We need the bar that joins knee housing, thigh cuff and hip link on a right leg frame. Two a year, used indoors.

Datum: knee axis; x rearward, y up the thigh, z outward from the housing's middle.

- Housing plates at z ±10, top at y 150. The bar's lower end fills the gap there. M4 bolts at x ±36, y 141; around them the inner plate has 12 mm spigots, 4 high.
- Pinion: 60.5 mm across, at x 0, y 110.
- Thigh cuff: four M5 screws at x -35 and -5, y 178 and 208.
- Motor holder: lies on the bar's face at z 10, from y 150 up.
- Hip link: 50 wide, centred on x -20, its lap at z -4 to 3. Pairs of 4 mm shoulder screws, 20 apart; at full length they sit at y 360, with 5 mm dowels at x -39 and -1. It must shorten by 80 mm in 20 mm steps.

A crouching wearer puts 60 N m into the spigots.

The spigots are 72 mm apart, so each takes 60/0.072 = 830 N. The foot fills the whole 20 mm gap around them, with recesses of 12.1 mm. It has to arch over the pinion, which I clear by 1.5 mm, and that leaves about 8 mm of the 20 mm thick foot above it; a sloping haunch ties the rear half of the foot to the bar.

The bar is 50 × 14 mm PLA, printed with 2.5 mm skins. Counting the skins alone, 60 N m gives about 23 MPa at the cuff's screw holes.

For the lap, the bar is halved to its outer 7 mm over 100 mm, with five rows of holes at 20 mm. They are reamed to 4.03 mm, so that the angle doesn't depend on friction. The step has a 3 mm radius, because a sharp corner there would start a crack. The dowels' holes are blind and leave 1.5 mm of floor.

The part in FreeCAD (millimetres):

```python
"""Right thigh bar.

It is drawn on a left leg's axes, x rearward and y up the thigh, then mirrored and turned:
the finished solid has x up the thigh, y rearward and z outward, still from the knee axis.
"""

import math
import FreeCAD as App
import Part
from FreeCAD import Vector

BAR_X, HIP_Y = -20, 525  # the thigh bar's line lies ahead of the knee
LEAD_IN = 0.5
CLEAR = {2.5: 2.9, 3: 3.4, 4: 4.5, 5: 5.5}
BAR_W, BAR_T, BAR_OUT = 50, 14, 10
BAR_IN, BAR_MID = BAR_OUT - BAR_T, BAR_OUT - BAR_T / 2
LAP_STEP, LAP_L, LAP_FILLET, HOLE_PITCH, LAP_ROWS = 75, 100, 3, 20, 5
LAP_Y = HIP_Y - LAP_STEP - LAP_L + HOLE_PITCH / 2  # the row that is bolted
BAR_TOP = LAP_Y + HOLE_PITCH / 2
BAR_REAR = BAR_X + BAR_W / 2
LAP_BORE = 4.03
LAP_DOWEL_L = 10
LAP_DOWEL_BORE = 5.03
LAP_DOWEL_X = 19
LAP_HOLES = [(way * HOLE_PITCH / 2, row * HOLE_PITCH) for row in range(LAP_ROWS) for way in (-1, 1)]  # from the bolted row toward the lap's step
BAR_LAP_HOLES = [(BAR_X + x, LAP_Y - y) for x, y in LAP_HOLES]
BAR_LAP_DOWELS = [(BAR_X + way * LAP_DOWEL_X, LAP_Y) for way in (-1, 1)]
FOOT_H, FOOT_FILLET, HAUNCH_H = 19, 4, 10
MODULE = 2.75
GEAR_TEETH = 60
PINION_TEETH = 20
CENTRES = MODULE * (GEAR_TEETH + PINION_TEETH) / 2
TIP_ROOM = 1.5
SPIGOT_PLAY = 0.1
FOOT_SPIGOT_D, FOOT_SPIGOT_H = 12, 4  # these two pass the crouching wearer's 60 N m to the thigh bar
GAP = 20
PLATE_IN = GAP / 2
HOUSING_TOP, CORNER_R = 150, 9
TOP_BOLT, LOW_BOLT = (36, HOUSING_TOP - CORNER_R), (58, 73)
HOUSING_BOLTS = [(way * x, y) for x, y in (TOP_BOLT, LOW_BOLT) for way in (1, -1)]
MOUNT_PITCH = 30
MOUNT_Y = 193
MOUNT_BOLTS = [(BAR_X + i * MOUNT_PITCH / 2, MOUNT_Y + k * MOUNT_PITCH / 2) for i in (-1, 1) for k in (1, -1)]


def polar(radius, angle):
    return radius * math.cos(math.radians(angle)), radius * math.sin(math.radians(angle))


def holes(points, radius, z, depth):
    """Cylinders that rise from height z."""
    return [Part.makeCylinder(radius, depth, Vector(x, y, z)) for x, y in points]


def edges_at(shape, point):
    """The edges whose middle is at the point."""
    return [e for e in shape.Edges if (e.CenterOfMass - point).Length < 0.01]


def housing_top(z):
    """The top of the housing's outline, down to the foot's lower side."""
    lean = math.degrees(math.atan2(LOW_BOLT[0] - TOP_BOLT[0], TOP_BOLT[1] - LOW_BOLT[1]))
    low = HOUSING_TOP - FOOT_H
    mid_x, mid_y = polar(CORNER_R, (lean + 90) / 2)
    end_x, end_y = polar(CORNER_R, lean)
    top = Vector(TOP_BOLT[0], HOUSING_TOP, z)
    mid = Vector(TOP_BOLT[0] + mid_x, TOP_BOLT[1] + mid_y, z)
    end = Vector(TOP_BOLT[0] + end_x, TOP_BOLT[1] + end_y, z)
    corner = Vector(end.x + (end.y - low) * math.tan(math.radians(lean)), low, z)
    top_l, mid_l, end_l, corner_l = [Vector(-p.x, p.y, z) for p in (top, mid, end, corner)]
    return Part.Face(Part.Wire([
        Part.LineSegment(top_l, top).toShape(),
        Part.Arc(top, mid, end).toShape(),
        Part.LineSegment(end, corner).toShape(),
        Part.LineSegment(corner, corner_l).toShape(),
        Part.LineSegment(corner_l, end_l).toShape(),
        Part.Arc(end_l, mid_l, top_l).toShape(),
    ]))


blade = Part.makeBox(BAR_W, BAR_TOP - TOP_BOLT[1], BAR_T, Vector(BAR_X - BAR_W / 2, TOP_BOLT[1], BAR_IN))
blade = blade.makeFillet(2, [e for x in (BAR_X - BAR_W / 2, BAR_REAR) for e in edges_at(blade, Vector(x, BAR_TOP, BAR_MID))])

# A haunch carries the foot over the pinion
haunch_points = [(BAR_REAR, TOP_BOLT[1]), TOP_BOLT, (TOP_BOLT[0], HOUSING_TOP), (BAR_REAR, HOUSING_TOP + HAUNCH_H)]
haunch = Part.Face(Part.makePolygon([Vector(x, y, BAR_IN) for x, y in haunch_points + haunch_points[:1]]))
haunch = haunch.extrude(Vector(0, 0, BAR_T))

sole = housing_top(-PLATE_IN).extrude(Vector(0, 0, GAP))  # the foot closes the housing's top
sole = sole.makeFillet(3, [
    e for e in sole.Edges
    if e.BoundBox.ZLength > GAP / 2 and abs(e.CenterOfMass.y - (HOUSING_TOP - FOOT_H)) < 0.01
])

bar = blade.multiFuse([haunch, sole]).removeSplitter()
bar = bar.cut(Part.makeCylinder(MODULE * (PINION_TEETH / 2 + 1) + TIP_ROOM, GAP, Vector(0, CENTRES, -PLATE_IN)))
bar = bar.makeFillet(FOOT_FILLET, edges_at(bar, Vector(BAR_REAR, HOUSING_TOP + HAUNCH_H, BAR_MID)))

# half lap
lap_end = BAR_TOP - LAP_L - LAP_FILLET
bar = bar.cut(Part.makeBox(BAR_W, LAP_L + LAP_FILLET, BAR_T, Vector(BAR_X - BAR_W / 2, lap_end, BAR_MID - BAR_T)))
bar = bar.makeFillet(LAP_FILLET, edges_at(bar, Vector(BAR_X, lap_end, BAR_MID)))

bar = bar.cut(holes(BAR_LAP_HOLES, LAP_BORE / 2, BAR_MID, BAR_T))
bar = bar.cut(holes(BAR_LAP_DOWELS, LAP_DOWEL_BORE / 2, BAR_MID, LAP_DOWEL_L / 2 + LEAD_IN))
bar = bar.cut(holes(MOUNT_BOLTS, CLEAR[5] / 2, BAR_IN, BAR_T))
bar = bar.cut(holes(HOUSING_BOLTS[:2], CLEAR[4] / 2, -PLATE_IN, GAP))
# recesses for the inner plate's spigots
bar = bar.cut(holes(HOUSING_BOLTS[:2], (FOOT_SPIGOT_D + SPIGOT_PLAY) / 2, -PLATE_IN, FOOT_SPIGOT_H + LEAD_IN))

bar = bar.mirror(Vector(0, 0, 0), Vector(1, 0, 0))
bar = bar.rotated(Vector(0, 0, 0), Vector(0, 0, 1), -90)  # its length lies along x

result = bar
Part.show(result)
```
